Carriage and arm of a measuring machine weigh 52 kg. Please design the body of the weight that balances them through a toothed belt. It runs inside a square column with a bore of 156 mm, whose corners are filled by 28 mm.

Eight soft-tyred wheels, 50 x 8 mm, guide it on all four walls near both ends. Each sits on an M6 screw and a bush that puts the wheel's middle 11 mm from its seat, and each tyre is squeezed 0.8 mm. The belt pulls 10 mm in front of the axis; its clamp stands 54 mm high on the upper end, with two M6 screws 22 mm apart, 8 mm behind the axis. Wheels, clamp and trim plate add about 3 kg. The trim plate, 110 x 310 x 6 mm, lies on the middle of the rear face, with two M6 screws 180 mm apart in height.

The travel leaves 570 mm for the body's length. A 12 mm bar from the rear, 35 mm to the right of the axis, must be able to park it. 20 a year.

The body must weigh about 49 kg within 570 mm of length. Steel bar is the cheapest mass that fits: 120 mm square and 495 mm long. It clears the bore's walls by 18 mm a side and the filled corners by 5.7 mm.

The wheels need room, so each end is milled 53 mm deep to a cross with arms 26 mm thick. That removes 7 kg of the bar's 56. The wheels' axles lie 53.8 mm from the axis, which gives the 0.8 mm squeeze. Each wheel runs 15 mm off the middle, one way below and the other way above, so the weight can't twist.

The belt's offset makes 52 x 9.81 x 10 = 5.1 N m. The wheels are 443 mm apart in height and take it with 12 N.

The upper end is tapped M6 for the clamp and the rear face for the trim plate. A hole of 13 mm, 40 mm deep and 80 mm below the top, takes the parking bar.

CAD program (OpenSCAD, mm):

```openscad
// Counterweight.

$fn = 96;
eps = 0.01;

M6_PITCH = 1;
SMALL_BEARING = [10, 26, 8];
SMALL_BUSH = [13, 7, 0.3];
BAR_SCREWS = 29;
BAR_PITCH = 22;
COLUMN = 91;
COLUMN_BORE = 78;
BELT_PITCH = 8;
BELT_BACK = 1.55;
BELT_GAP = 12.5;
Z_TEETH = 36;
Z_RADIUS = Z_TEETH * BELT_PITCH / (2 * PI);
Z_AXIS_X = -COLUMN - BELT_GAP + BELT_BACK + Z_RADIUS;
WEIGHT = 120;
WEIGHT_L = 495;
WEIGHT_CORE = 22;
WHEEL_D = 50;
TRIM_SCREWS = [-90, 90];
WHEEL_SQUEEZE = 0.8;  // the soft tyres take up the tolerance of the extruded bore
WHEEL_OFF = 15;  // the lower wheels stand off centre one way and the upper the other, so that it can't twist
PARKING = [35, WEIGHT_L - 80];  // a bar of 12 through the column parks the weight at the top while the belt is off
PARKING_HOLE = 13;

SMALL_REACH = SMALL_BUSH[1] + SMALL_BEARING[2] / 2;
ANCHOR_SCREWS = BAR_SCREWS - BELT_GAP;
WHEEL_AT = [COLUMN_BORE + WHEEL_SQUEEZE - WHEEL_D / 2, WHEEL_OFF - SMALL_REACH, WHEEL_D / 2 + 1];
WHEEL_POCKET = 2 * WHEEL_AT[2] + 1;
WEIGHT_BELT = Z_AXIS_X + Z_RADIUS + BELT_BACK;

// Holes go down from z = 0; a blind one ends in the drill's point.
module drilled(d, depth) {
    rotate_extrude()
        polygon([[0, eps], [d / 2, eps], [d / 2, -depth], [0, -depth - 0.3 * d]]);
}

module tapped(size, depth, pitch = M6_PITCH) {
    core = size - pitch;
    pilot = depth + 2.5 * pitch;
    rotate_extrude()
        polygon([
            [0, eps], [size / 2, eps], [size / 2, -depth],
            [core / 2, -depth], [core / 2, -pilot], [0, -pilot - 0.3 * core]
        ]);
}

// The four wheel pockets of one end: hand is 1 at the bottom and -1 at the top.
module wheel_pockets(hand) {
    translate([0, 0, hand > 0 ? -eps : WEIGHT_L - WHEEL_POCKET])
        linear_extrude(WHEEL_POCKET + eps)
            for (turn = [0 : 90 : 270])
                rotate(turn)
                    translate([WEIGHT_CORE + 40, hand * (WHEEL_AT[1] + 40)])
                        offset(r = 10.5) offset(delta = -10.5)
                            square(80, center = true);
}

module wheel_screws(hand) {
    z = hand > 0 ? WHEEL_AT[2] : WEIGHT_L - WHEEL_AT[2];
    for (turn = [0 : 90 : 270])
        rotate(turn)
            translate([WHEEL_AT[0], hand * WHEEL_AT[1], z])
                rotate([-90 * hand, 0, 0])
                    tapped(6, 15.5);
}

module weight() {
    difference() {
        translate([-WEIGHT / 2, -WEIGHT / 2, 0])
            cube([WEIGHT, WEIGHT, WEIGHT_L]);

        for (hand = [1, -1]) {
            wheel_pockets(hand);
            wheel_screws(hand);
        }

        // belt anchor
        for (x = [-BAR_PITCH / 2, BAR_PITCH / 2])
            translate([x, WEIGHT_BELT + ANCHOR_SCREWS, WEIGHT_L])
                tapped(6, 14);

        // trim weights
        for (z = TRIM_SCREWS)
            translate([0, WEIGHT / 2, WEIGHT_L / 2 + z])
                rotate([-90, 0, 0])
                    tapped(6, 14);

        // parking bar
        translate([PARKING[0], WEIGHT / 2, PARKING[1]])
            rotate([-90, 0, 0])
                drilled(PARKING_HOLE, 40);
    }
}

weight();
```
